This is the floor of a quadcopter's head. It carries four folding arms, and the body hangs from it. Datum: centre of its underside, z up, arms on the diagonals.

- Surrounding skirt: 54.4 mm inside across flats, 57.6 across diagonals.
- Hinge pins, 2 x 18 mm, lie level and square to the arms, 20.5 out at z 5.7. A frame closes over them at z 6.7.
- Arms: 13 wide, lugs of 3.1 radius round the pin. They must stop level, with their undersides at z 8.7, reaching 9 mm inward of the pin.
- Knock: 10 N up or down, 86.5 mm beyond the pin.
- A 4.4 x 13 x 2 mm rubber pad under each pair of lugs, squeezed 0.5.
- Four rubber necks, 5.6 across with a 1.1 groove, at x, y ±9.8.
- Cap bosses 23 out on the flats; frame holes at (-5.6, 23.6) and (5.6, -23.6).
- Plugs up to 7.5 x 3.8 mm pass the centre.
- Two motor leads, 1 mm thick, come down out of each arm 17 out and go sideways under the frame, clockwise seen from above.
- 40,000 yearly.

Arms arrive with their pins fitted, so the saddles are open at the top and the frame shuts them. That also lets the ABS moulding part at its underside with no side cores. Cheeks 13.5 mm apart guide each arm, and their closed outer ends keep the pin from creeping out.

A knock from below gives 865 N mm. Two stop posts stand under the arm's heel, as far inward as it reaches, 8.7 mm from the pin. They share about 100 N, or some 15 MPa on each tip. Ribs tie them to webs 1.3 mm thick, which run along the arms and from screw to screw.

The floor is 1.1 mm thick to suit the rubber necks' groove, and brings the pad's top to z 3.1, 0.5 mm above the lugs' lowest point. A kerb locates the pad. Hollow cups take the cap's screws from below, and two solid posts take the frame's. An 18 x 4.4 mm slot passes the plugs.

The model, in CadQuery:

```python
"""Hinge carrier. Heights count from the ground under the quadcopter: the underside, z 0 in the brief, lies at z 148.3 here."""

import math
import cadquery as cq

WALL = 1.1
RIB = 1.0
DRAFT, RIB_DRAFT = 1.0, 0.6
GAP = 0.1  # between mouldings that sit in each other
PILOT, CLEAR, HEAD_ROOM, BOSS_D, CUP_D = 1.35, 1.9, 3.6, 3.8, 5.6  # for 1.7 mm tapping screws
LONG_SCREW = 8
TIP_ROOM = 0.7
SKIRT_Z = 148.3
HINGE_Z = 154
CAP_W = 56.6
CAP_DIAGONAL = 59.8
CAP_CORNER = 3
CAP_SCREW_R = 23
HINGE_R = 20.5
PIN_D, PIN_L, PIN_HOLE = 2, 18, 2.15  # ISO 2338 pin
ARM_ROOM = 13.5  # between the cheeks
CHEEK_L, FLOOR_REACH = 4.6, 23
STOP_R, STOP_Y = (11.7, 13.7), (4.5, 6.5)  # posts under the arm's heel
FRAME_Z = HINGE_Z + PIN_D / 2
WEB_T = 1.3
WEB_Y = 2.3
WEB_TIE_X = 20.1
CARRIER_WEB_R = 9
FRAME_SCREW, FRAME_SEAT = (23.6, 5.6), FRAME_Z + 4  # two screws shut the hinges before any wire is plugged
BRAKE_L = 4.4
BRAKE_T = 2
WAY_L = 18
WAY_W = 4.4
LEAD_NOTCH_R, LEAD_NOTCH_Z = (13.9, 16.9), 153.2  # lets the motor leads out sideways
DAMPER_AT = 9.8
DAMPER_NECK = 5.6
ARM_BOTTOM = 3
MOTOR_WIRE = 1
BEND = 3  # least radius of a wire's bend, in diameters


def both(half):
    return (-half, half)


def slope(height, angle):
    return height * math.tan(math.radians(angle))


def drafted(outline, z0, z1, draft=RIB_DRAFT):
    """Extrudes a sketch from z0 to z1, up or down, narrowing by the draft."""
    return cq.Workplane("XY", origin=(0, 0, z0)).placeSketch(outline).extrude(z1 - z0, taper=draft)


def rib(x, y, z0, z1, corner=0, draft=RIB_DRAFT):
    """A drafted rib, pad or pocket between the limits x and y, with its root on z0."""
    outline = (
        cq.Sketch()
        .push([(sum(x) / 2, sum(y) / 2)])
        .rect(abs(x[1] - x[0]), abs(y[1] - y[0]))
        .reset()
    )
    if corner:
        outline = outline.vertices().fillet(corner).reset()
    return drafted(outline, z0, z1, draft)


def post(d, z0, z1, draft=RIB_DRAFT):
    """A drafted boss or cored hole that is d across at its tip, z1."""
    root = d / 2 + slope(abs(z1 - z0), draft)
    cone = cq.Solid.makeCone(root, d / 2, abs(z1 - z0), cq.Vector(0, 0, z0), cq.Vector(0, 0, z1 - z0))
    return cq.Workplane(obj=cone)


def bore(d, z0, z1, lead_in=0.0):
    """A plain hole from its mouth at z0 to z1."""
    hole = cq.Workplane("XY", origin=(0, 0, z0)).circle(d / 2).extrude(z1 - z0)
    if lead_in:
        hole = hole.union(post(d, z0, z0 + math.copysign(lead_in, z1 - z0), 45))
    return hole


def pilot(z0, z1, d=PILOT):
    """A cored hole for a tapping screw, d across at half its depth, with a lead-in."""
    hole = post(d - slope(abs(z1 - z0), RIB_DRAFT), z0, z1)
    return hole.union(post(d - 0.2, z0, z0 + math.copysign(0.4, z1 - z0), 45))


def screw_cup(z0, z1, hole=CLEAR):
    """A hollow post from the outer face z0 to z1, whose floor takes a screw's head: the post and its hollow."""
    way = math.copysign(1, z1 - z0)
    hollow = post(HEAD_ROOM, z0, z1 - way * RIB).union(bore(hole, z1, z1 - way * RIB))
    return post(CUP_D, z0 + way * WALL / 2, z1), hollow


def octagon(flats, diagonal, corner):
    a = flats / 2
    b = diagonal / math.sqrt(2) - a
    points = [(a, b), (b, a), (-b, a), (-a, b), (-a, -b), (-b, -a), (b, -a), (a, -b), (a, b)]
    return cq.Sketch().polygon(points).vertices().fillet(corner).reset()


def ring(shape, radius=0, start=0, count=4):
    """Copies of a shape around the z axis, each turned with its place."""
    return (
        cq.Workplane("XY")
        .polarArray(radius, start, 360, count)
        .eachpoint(lambda place: shape.val().moved(place))
        .combine()
    )


def diagonals(shape):
    return ring(shape, start=45)


def cable_way(z0, z1):
    return rib(both(WAY_L / 2), both(WAY_W / 2), z0, z1, corner=1)


def pin_saddle():
    origin = (HINGE_R, 0, HINGE_Z + PIN_D)
    half = PIN_L / 2 + 2 * GAP
    slot = cq.Workplane("XZ", origin=origin).slot2D(2 * PIN_D + PIN_HOLE, PIN_HOLE, 90).extrude(half, both=True)
    lead_in = cq.Workplane("XZ", origin=origin).polygon(4, 1.8 * PIN_D * math.sqrt(2)).extrude(half, both=True)
    return slot.union(lead_in)


def webs(foot, z0, z1):
    """In each quarter between two arms: a tie across both hinge pins, which carries the cap screw, and a web along each arm."""
    tie = rib((WEB_TIE_X, WEB_TIE_X + WEB_T), both(WEB_TIE_X - ARM_ROOM / math.sqrt(2) - GAP), z0, z1)
    web = rib((foot, HINGE_R + PIN_D), (ARM_ROOM / 2, ARM_ROOM / 2 + WEB_T), z0, z1)
    return ring(tie).union(diagonals(web.mirror("XZ", union=True)))


def make_hinge_carrier():
    """Floor of the head: saddles for the hinge pins, stops for the arms, and the dampers' upper seats"""
    floor, inset = SKIRT_Z + WALL, WALL + 2 * GAP
    cheek = (ARM_ROOM / 2, PIN_L / 2 + 2 * GAP + RIB)
    carrier = drafted(octagon(CAP_W - 2 * inset, CAP_DIAGONAL - 2 * inset, CAP_CORNER - inset), SKIRT_Z, floor, DRAFT)
    carrier = carrier.union(webs(CARRIER_WEB_R, floor, FRAME_Z))
    # a pair from cap screw to cap screw, both ways
    long_web = rib(both(WEB_T / 2), both(CAP_SCREW_R - RIB), floor, FRAME_Z)
    carrier = carrier.union(ring(long_web, WEB_Y + WEB_T / 2))

    carrier = carrier.cut(diagonals(rib((FLOOR_REACH, CAP_DIAGONAL), both(ARM_ROOM / 2), SKIRT_Z, floor)))
    kerb_r = HINGE_R - BRAKE_L / 2 - GAP
    kerb = rib((kerb_r - RIB, kerb_r), both(ARM_ROOM / 2 + GAP), floor, floor + BRAKE_T / 3)  # kerb of the friction pad
    carrier = carrier.union(diagonals(kerb))
    for side_rib in (
        rib((HINGE_R - CHEEK_L / 2, HINGE_R + CHEEK_L / 2), cheek, floor, FRAME_Z),
        rib(STOP_R, STOP_Y, floor, HINGE_Z + ARM_BOTTOM),
        rib(STOP_R, (sum(STOP_Y) / 2, (ARM_ROOM + WEB_T) / 2), floor, FRAME_Z),
    ):
        carrier = carrier.union(diagonals(side_rib.mirror("XZ", union=True)))
    carrier = carrier.cut(diagonals(pin_saddle()))
    lead_notch = rib(LEAD_NOTCH_R, (GAP - ARM_ROOM / 2, -ARM_ROOM / 2 - WEB_T - BEND * MOTOR_WIRE), FRAME_Z, LEAD_NOTCH_Z)
    carrier = carrier.cut(diagonals(lead_notch))

    cup, hollow = screw_cup(SKIRT_Z, FRAME_Z)
    carrier = carrier.union(ring(cup, CAP_SCREW_R)).cut(ring(hollow, CAP_SCREW_R))

    boss = post(BOSS_D + 0.8, floor, FRAME_Z).translate((*FRAME_SCREW, 0))
    screw_hole = pilot(FRAME_Z, FRAME_SEAT - LONG_SCREW - TIP_ROOM).translate((*FRAME_SCREW, 0))
    carrier = carrier.union(ring(boss, start=90, count=2)).cut(ring(screw_hole, start=90, count=2))

    carrier = carrier.cut(ring(bore(DAMPER_NECK, SKIRT_Z, floor, 0.3), DAMPER_AT * math.sqrt(2), 45))
    carrier = carrier.cut(rib(both(WAY_L / 2), both(WEB_Y + GAP), FRAME_Z, floor))
    return carrier.cut(cable_way(floor, SKIRT_Z))


result = make_hinge_carrier()
```
